Rolls of wick, up to 1 kg and 130 mm long with a bore of at least 22 mm, turn on this core. Ten a year.

Everything is measured from its front end.

- A fixed 10 mm spindle runs through.
- At each end sits a plastic bush: 14.08 mm outside, 14 mm long, with a 2 mm flange outside the core.
- Front flange: 4 mm thick, bore 18.2 mm, at the very front. It stays on.
- Rear flange on a hub with a bore of 20.25 mm. It slides off to the rear at each change of roll, and a thumb screw fixes it, at 161 mm when furthest back.
- The rear end may lie at 165 mm at most, where the brake needs its room.

A brake squeezes the core endwise with 25 N. The wick pulls with up to 20 N.

The loads are small, so the neighbours' fits shape this piece. I turn it from 6061 tube and anodise it, which keeps it light to start and stop with the wick.

The outside is 20 mm: it slides into a 22 mm roll and gives the rear hub 0.25 mm of play. At the front a step of 18 mm, 4 mm long, takes the flange flush and gives it a shoulder to be bonded against. That also squares the flange to the axis.

A length of 164 mm keeps 3 mm of core behind the thumb screw's line and 1 mm clear of the brake's limit.

Each end has a 14 mm seat, 15 mm deep. The bush presses in by 0.08 mm and its flange seats before its end does. Between the seats the bore is 12 mm, so the core can't rub on the spindle. The thinnest wall, under the front flange, is 2 mm. Chamfers lead in the bushes.

The part in build123d (millimetres):

```python
"""Spool core."""

from build123d import *

LEAD_IN = 0.5
FLANGE_T = 4
CORE_D, CORE_BORE, CORE_L, CORE_STEP_D = 20, 12, 164, 18
BUSH_D = 14
BUSH_L = 14


class Outline(BaseSketchObject):
    """A polygon of corners (u, v) or (u, v, radius)."""

    def __init__(self, corners, mode=Mode.ADD):
        face = Face(Wire.make_polygon([corner[:2] for corner in corners]))
        for u, v, *radius in corners:
            if radius:
                face = face.fillet_2d(radius[0], [face.vertices().sort_by_distance((u, v, 0))[0]])
        super().__init__(face, mode=mode)


def turn(profile, mode=Mode.ADD):
    """Revolves a half section of (radius, z) about Z."""
    with BuildSketch(Plane.XZ) as section:
        Outline(profile)
    revolve(section.sketch, Axis.Z, mode=mode)


def barrel(d, z0, z1, edge=LEAD_IN):
    """The outside of a turned length, chamfered at both ends."""
    return [(d / 2 - edge, z0), (d / 2, z0 + edge), (d / 2, z1 - edge), (d / 2 - edge, z1)]


CORE_END = [*barrel(CORE_STEP_D, 0, CORE_L, 0.3)[:2], (CORE_STEP_D / 2, FLANGE_T), (CORE_D / 2, FLANGE_T)]
CORE_SEAT = [(BUSH_D / 2 + LEAD_IN, 0), (BUSH_D / 2, LEAD_IN), (BUSH_D / 2, BUSH_L + 1), (CORE_BORE / 2, BUSH_L + 1)]

with BuildPart() as core:
    turn(CORE_END + barrel(CORE_D, 0, CORE_L)[2:] + [(r, CORE_L - z) for r, z in CORE_SEAT] + CORE_SEAT[::-1])

result = core.part
```
